A small roller holds up the top run of a rubber track, overhung from a bracket on its inner side. You have its outer body, which turns; 400 a year.

Positions are from the track's middle plane, outward positive. The track's steel guide horns run on it, with tips from 25 to 52 mm on both sides. The bracket's face is at -68. Two 6205 bearings, 52 mm outside and 15 wide, lie at -47 to -32 and at 31 to 46; their outer rings turn with your part. Inward of them, from -49, a cassette seal 60 mm across and 13 wide keeps mud out. At the outer end a 55 mm cap with an O-ring sits from 47 to 64, behind a 55 × 2 bore circlip.

The load is small, about 0.5 kN at 130 rpm, but the horns rub and the mud is constant.

Wear and sealing decide this part, not strength. It is turned from C45 tube, 80 mm outside and 136 long, from -64 to 72. That covers both rows of horns and stops 4 mm short of the bracket. The tread is induction hardened to 50 HRC.

A 46 mm bore in the middle leaves a shoulder for each bearing, so each is pressed in from its own end. The seats are ground to 51.98 mm, a light press, because rings that turn with the load standing still would creep in a loose bore.

The bores widen outward: 60 mm for the mud seal at one end, 55 for the cap at the other, so nothing has to be forced through a finished seat. The cap's O-ring must also pass the circlip groove. Lead-ins of 20 degrees, 2 mm long, at the mouth and again behind the groove keep the edges from cutting it.

The part in CadQuery (millimetres):

```python
"""Carrier shell. Each bearing is pressed in from its own end, against a shoulder; the bores for seal and cap are wider than its seat."""

from math import radians, tan
import cadquery as cq

CARRIER_D, CARRIER_FROM, CARRIER_TO = 80, -64, 72
CARRIER_RING_D, CARRIER_RING = 64, 2
BEARING_D = 52
BEARING_W = 15
BEARING_US = (-47, 31)
BEARING_SEAT = BEARING_D - 0.02
CARRIER_BORE = 46
MUD_SEAL_D = 60
MUD_SEAL_U = BEARING_US[0] - 2
CAP_D, CAP_U, CAP_L = 55, BEARING_US[1] + BEARING_W + 1, 17
CAP_CLIP_D = 58
CAP_CLIP_GROOVE = 2.15
CAP_LEAD_L, CAP_LEAD_ANGLE = 2, 20  # the O-ring's lead-ins, ISO 3601-2
CAP_LEAD_D = CAP_D + 2 * CAP_LEAD_L * tan(radians(CAP_LEAD_ANGLE))


def rims(part, diameter, *levels):
    """The circular edges of that diameter about z, at these heights."""
    return part.edges("%CIRCLE").filter(
        lambda e: abs(2 * e.radius() - diameter) < 0.01 and any(abs(e.Center().z - z) < 0.01 for z in levels))


CAP_CLIP_U = CAP_U + CAP_L

shoulders, mouth = (BEARING_US[0] + BEARING_W, BEARING_US[1]), CARRIER_TO - CARRIER_RING
part = (
    cq.Workplane("XY", origin=(0, 0, CARRIER_FROM))
    .circle(CARRIER_D / 2)
    .circle(CARRIER_BORE / 2)
    .extrude(CARRIER_TO - CARRIER_FROM)
)
for diameter, start, end in ((MUD_SEAL_D, CARRIER_FROM, MUD_SEAL_U), (BEARING_SEAT, MUD_SEAL_U, shoulders[0]),
                             (BEARING_SEAT, shoulders[1], CAP_U), (CAP_D, CAP_U, mouth), (CARRIER_RING_D, mouth, CARRIER_TO),
                             (CAP_CLIP_D, CAP_CLIP_U, CAP_CLIP_U + CAP_CLIP_GROOVE)):
    part = part.cut(cq.Workplane("XY", origin=(0, 0, start)).circle(diameter / 2).extrude(end - start))
part = rims(part, CARRIER_D, CARRIER_FROM, CARRIER_TO).chamfer(3)
# The cap's O-ring is led into the bore at its mouth, and again behind the circlip's groove.
for edge in (mouth, CAP_CLIP_U):
    part = part.cut(
        cq.Workplane("XZ")
        .polyline([(0, edge - CAP_LEAD_L), (CAP_D / 2, edge - CAP_LEAD_L), (CAP_LEAD_D / 2, edge), (0, edge)])
        .close()
        .revolve(360, (0, 0, 0), (0, 1, 0))
    )
part = rims(part, MUD_SEAL_D, CARRIER_FROM).chamfer(1)
part = rims(part, BEARING_SEAT, MUD_SEAL_U, CAP_U).chamfer(0.4)

result = part
```
